To lock an autoclave's door, a vertical bolt of 19.9 mm diameter, tapered to 8 mm at its tip, drops through the free end of the door's beam, and the part wanted here forms that end; it takes half the door's thrust, 37 kN at the 6.3 bar the door must survive. Taking the bolt's axis as datum, the door's hinge is 480 mm to the left and 91 mm nearer the user, and the beam ends in two 25 mm bars, 25 mm apart, whose ends lie from 73 to 95 mm in front. The part swings in through a window 30 mm high, from 23 mm left to 27 mm right and 25 to 52 mm in front, then into a slot 28 mm high that ends 22.5 mm behind the axis, where it presses the door switch; 300 a year.

It is a plain bar with an eye, cut from 25 mm S355 plate. That thickness fills the gap between the beam's bars, where it is welded over 22 mm of its length, and leaves 1.5 mm above and below in the slot.

The width is 36 mm. Beside the eye the pull gives 37,000 / ((36 - 20.5) x 25) = 95 MPa, well under the 345 MPa yield.

The tip is rounded to an 18 mm radius because it arrives on an arc. Square corners would swing out to 29 mm right of the bolt's axis and strike the window's edge at 27; the round tip passes with about 1 mm to spare. It ends 0.5 mm short of the slot's floor.

The eye is 20.5 mm, so the bolt enters freely, and its centre is set 0.25 mm toward the user. Its rear edge then lies only 0.05 mm from the bolt, so there is hardly any play to take up when pressure comes on.

CAD program (CadQuery, mm):

```python
"""Tongue."""

import cadquery as cq

SHEET = 2
YOKE_T = 20
BREAK_T = 5
YOKE_BACK = SHEET + BREAK_T + YOKE_T
HINGE_Y = -39
EYE_R = 18
BAR_GAP = 25
BLOCK_Y = (-25, 30)
LOCK_Y = YOKE_BACK - BLOCK_Y[0]
TONGUE_TIP = 22
TONGUE_HOLE, TONGUE_HOLE_D = (0, -0.25), 20.5

eye_y = TONGUE_TIP - EYE_R
length = LOCK_Y - HINGE_Y + TONGUE_TIP - EYE_R + 4

result = (
    cq.Workplane("XY")
    .moveTo(-EYE_R, eye_y)
    .threePointArc((0, TONGUE_TIP), (EYE_R, eye_y))
    .lineTo(EYE_R, eye_y - length)
    .lineTo(-EYE_R, eye_y - length)
    .close()
    .moveTo(*TONGUE_HOLE)
    .circle(TONGUE_HOLE_D / 2)
    .extrude(BAR_GAP)
)
```
